- The handlebar of a child's scooter, held in the middle and gripped at both ends.
- The centre joint has a 21.9 mm plastic bore, 47.6 mm wide, which is pressed on. The bar must not turn or slide in it. The joint's rear side has two 4.1 mm rivet holes, 14 mm to each side of the middle.
- The rubber grips are made for a 22 mm bar. Each hand needs about 100 mm of supported grip, and each grip adds 7 mm beyond the bar's end.
- Over the grips the width may be 270 mm at most, the width of the whole scooter.
- Worst load: 500 N down on one end.
- Hands, rain and falls on tarmac.
- 60,000 a year.

Grips and joint both ask for 22 mm, so only length, wall and material are open. A length of 252 mm leaves 102 mm on each side of the joint for the hand, and comes to 266 mm over the grips.

For the wall I check 500 N on one end. The lever to the joint's edge is 102 mm and the moment 51 Nm. A 1.5 mm wall has a section modulus of 464 mm³, which gives 110 MPa. In 6061-T6 that is under half of yield, so a thicker wall would only add mass.

Two 4.1 mm holes, 14 mm to each side of the middle and through one wall only, take blind rivets that lock the bar in the joint. They lie inside the joint, away from the bending peak at its edge. The tube is sawn, drilled and anodised black.

CAD program (FreeCAD, mm):

```python
"""Crossbar."""

import FreeCAD as App
import Part
from FreeCAD import Vector

BAR_D = 22
TUBE_WALL = 1.5
BAR_L = 252
RIVET_HOLE = 4.1
BAR_RIVETS = (-14, 14)


def make_tube(d, wall, length, base):
    outer = Part.makeCylinder(d / 2, length, base)
    inner = Part.makeCylinder(d / 2 - wall, length, base)
    return outer.cut(inner)


rivet_holes = [
    Part.makeCylinder(RIVET_HOLE / 2, BAR_D, Vector(0, 0, z), Vector(0, 1, 0))
    for z in BAR_RIVETS
]

bar = make_tube(BAR_D, TUBE_WALL, BAR_L, Vector(0, 0, -BAR_L / 2)).cut(rivet_holes)

result = bar
Part.show(result)
```
